Tube of a single-acting hydraulic lift cylinder on a warehouse truck. Oil pushes from below, through a port in the base; above the piston there is only air, which comes and goes through a vent in the guide ring's flange.

- Piston: 50 mm, 36 mm high, stroke 122.6 mm. Its soft seal stands out to 51 mm before fitting and must enter from the top.
- Bottom: a steel base with a 49.9 mm spigot, 20 mm long, and a 65 mm shoulder, its rim bevelled 6 mm inward and 3.5 mm down. The joint is permanent and oil-tight.
- Top: a guide ring reaching 40 mm inside, with a male M56 × 1.5 thread and a 65 mm flange that seats on the tube's end. An O-ring near its lower end seals in the 50 mm bore.
- Pressure: 160 bar at most. At full lift the piston rests against the guide ring with 31.4 kN.
- 1,200 a year.

The length adds up from the neighbours: 20 spigot + 122.6 stroke + 36 piston + 40 guide ring = 218.6 mm. The tube is S355, because it is welded to its base, and it is bored, threaded and honed to 50 mm.

At 160 bar the 7.5 mm wall carries 16 × 50 / (2 × 7.5) = 53 MPa on average, and 16 × (65² + 50²) / (65² − 50²) = 62 MPa at the bore. Pressure alone would allow less, but the M56 thread is cut into the same wall. Its 3 mm relief groove leaves 4.3 mm, where 31.4 kN at full lift gives 31,400 / 820 = 38 MPa.

The thread is larger than the bore, so the piston seal passes it untouched. Below it an 8 mm long cone, from 54.4 down to 50 mm, closes the seal gently. The guide ring's O-ring ends up below the cone, in plain bore.

The lower end has a bevel 6 mm deep for the weld to the base. It rises 3.5 mm along the tube, and with the base's own bevel it opens a V of 60°.

The part in OpenSCAD (millimetres):

```openscad
// Cylinder barrel.

$fn = 96;

LIFT = 125;
LINK = 150;
HIGH_PIVOT = [1260, 560];
CYLINDER_FOOT = [1310, 125];
BORE = 50;
BARREL_D = 65;
BASE_Z = [26, 76, 96];
PISTON_HIGH = 36;
GLAND = [56, 1.5, 18, 40, 18];
WELD_BEVEL = [6, 3.5];

// A half section [radius, z], to be revolved about Z.
module lathe(profile) {
    rotate_extrude() polygon(profile);
}

function polar(r, angle, about = [0, 0]) = about + r * [cos(angle), sin(angle)];

SWING = asin(LIFT / 2 / LINK);  // the links that carry the truck's forks stand at this angle above level when raised, and below it when lowered
HIGH_EYE = polar(LINK, -SWING, HIGH_PIVOT);
CYLINDER_EYE = HIGH_EYE;  // the pin at the top of the piston's rod, with the forks lowered

function raised(point) = point + [0, LIFT];

function apart(a, b) = norm(b - a);

CYLINDER_LONG = apart(CYLINDER_FOOT, raised(CYLINDER_EYE));
STROKE = round(10 * (CYLINDER_LONG - apart(CYLINDER_FOOT, CYLINDER_EYE))) / 10;
PISTON_Z = BASE_Z[2] + STROKE;
GLAND_Z = PISTON_Z + PISTON_HIGH;
BARREL_LONG = GLAND_Z + GLAND[3] - BASE_Z[1];
RELIEF = 3;
LEAD_IN = [8, 54.4];

thread = GLAND[0];
end = BARREL_LONG - GLAND[2];
lead = LEAD_IN[0];
mouth = LEAD_IN[1];
bevel = WELD_BEVEL[0];
wide = WELD_BEVEL[1];

module barrel() {
    lathe([
        [BORE / 2, 0],
        [BARREL_D / 2 - bevel, 0],
        [BARREL_D / 2, wide],
        [BARREL_D / 2, BARREL_LONG],
        [thread / 2, BARREL_LONG],
        [thread / 2, end],
        [thread / 2 + 0.2, end],
        [thread / 2 + 0.2, end - RELIEF],
        [mouth / 2, end - RELIEF],
        [BORE / 2, end - RELIEF - lead]
    ]);
}

barrel();
```
